- Closes the open inner halves of two damper seats in a quadcopter's deck, once the dampers are in place.
- Datum: midway between the two dampers, on the deck's underside. The deck is 2.4 mm thick.
- Dampers: 9.8 mm to each side; neck 6.4 mm, then a 9 mm flange whose underside is 1 mm up.
- Support: a bridge 7 mm wide across the middle, level with the deck's underside, with a hole for an M2 screw.
- Fore and aft of the datum, a deck opening starts 6 mm away on one side, and a 3.9 mm screwdriver hole is centred 6 mm away on the other.
- A battery lies 2 mm above the deck; nothing may touch it.
- A sideways knock pulls one damper down and presses the other up with as much as 46 N each, half of it on this part.
- 24,000 a year.

The part completes the deck, so it has the deck's thickness of 2.4 mm and lies flush. Each end carries half a damper seat: a 1 mm lip round the neck, with the flange resting on it in a 10 mm recess.

The ends are 14 mm wide to enclose the flanges. At that width the middle would run into both the deck opening and the screwdriver hole, so the sides curve in to a 6 mm waist between them.

One M2 screw holds it to the bridge. Its head sits in a counterbore 1.4 mm deep, which hides all of a 1.3 mm button head and leaves 1 mm beneath it.

There the section modulus is only about 2 mm³. Rocked by a sideways knock, it sees 23 N × 7.4 mm, over 80 MPa. Moist nylon yields at about 45 MPa, so in nylon the part would be overloaded nearly twofold, and the deck can't be counted on to take over. The part is therefore made of aluminium 6061-T6: that yields at about 240 MPa, almost three times the stress. It weighs 0.8 g, half a gram more than in nylon. The knock is still to be tested, with the deck's bridge. All the shapes open upward or run straight through, so a three-axis mill can cut them from above. All edges are then deburred, so that they don't cut into the dampers.

CAD program (CadQuery, mm):

```python
"""Retainer, milled from aluminium 6061-T6 and drawn at its height in the craft: the deck's underside, the brief's datum, is at z = 39.6."""

from math import radians, tan
import cadquery as cq

DAMPER_X = 9.8
M2_CLEAR = 2.2
M2_SINK = 4.2
DRAFT = 1
DECK_Z = 42
DECK_T = 2.4
DECK_UNDER = DECK_Z - DECK_T
RAIL_Z = 43.6
NECK_D = 6.4
SEAT_D, SEAT_Z = 10, 40.6
RETAINER_HALF, RETAINER_WAIST, RETAINER_SINK = 7, 3, 1.4


def slope(angle):
    return tan(radians(angle))


def turned(profile):
    """A profile (r, z) turned about z."""
    return cq.Workplane("XZ").polyline(profile).close().revolve(360, (0, 0), (0, 1))


def retainer_outline():
    x, end, waist = DAMPER_X, RETAINER_HALF, RETAINER_WAIST
    mid = (end + waist) / 2
    return (
        cq.Workplane("XY", origin=(0, 0, DECK_UNDER))
        .moveTo(x, end)
        .spline([(x / 2, mid), (0, waist), (-x / 2, mid), (-x, end)], tangents=[(-1, 0), (-1, 0)], includeCurrent=True)
        .lineTo(-x, -end)
        .spline([(-x / 2, -mid), (0, -waist), (x / 2, -mid), (x, -end)], tangents=[(1, 0), (1, 0)], includeCurrent=True)
        .close()
    )


def damper_seat():
    top = RAIL_Z + 0.5
    return turned([(0, DECK_UNDER - 0.1), (NECK_D / 2, DECK_UNDER - 0.1), (NECK_D / 2, SEAT_Z), (SEAT_D / 2, SEAT_Z), (SEAT_D / 2 + (top - SEAT_Z) * slope(DRAFT), top), (0, top)])


def make_retainer():
    """Closes the inner halves of two damper seats."""
    seat = damper_seat()
    return (
        retainer_outline()
        .extrude(DECK_T)
        .cut(seat.translate((DAMPER_X, 0, 0)))
        .cut(seat.translate((-DAMPER_X, 0, 0)))
        .copyWorkplane(cq.Workplane("XY", origin=(0, 0, DECK_Z)))
        .pushPoints([(0, 0)])
        .cboreHole(M2_CLEAR, M2_SINK, RETAINER_SINK)
    )


result = make_retainer()
```
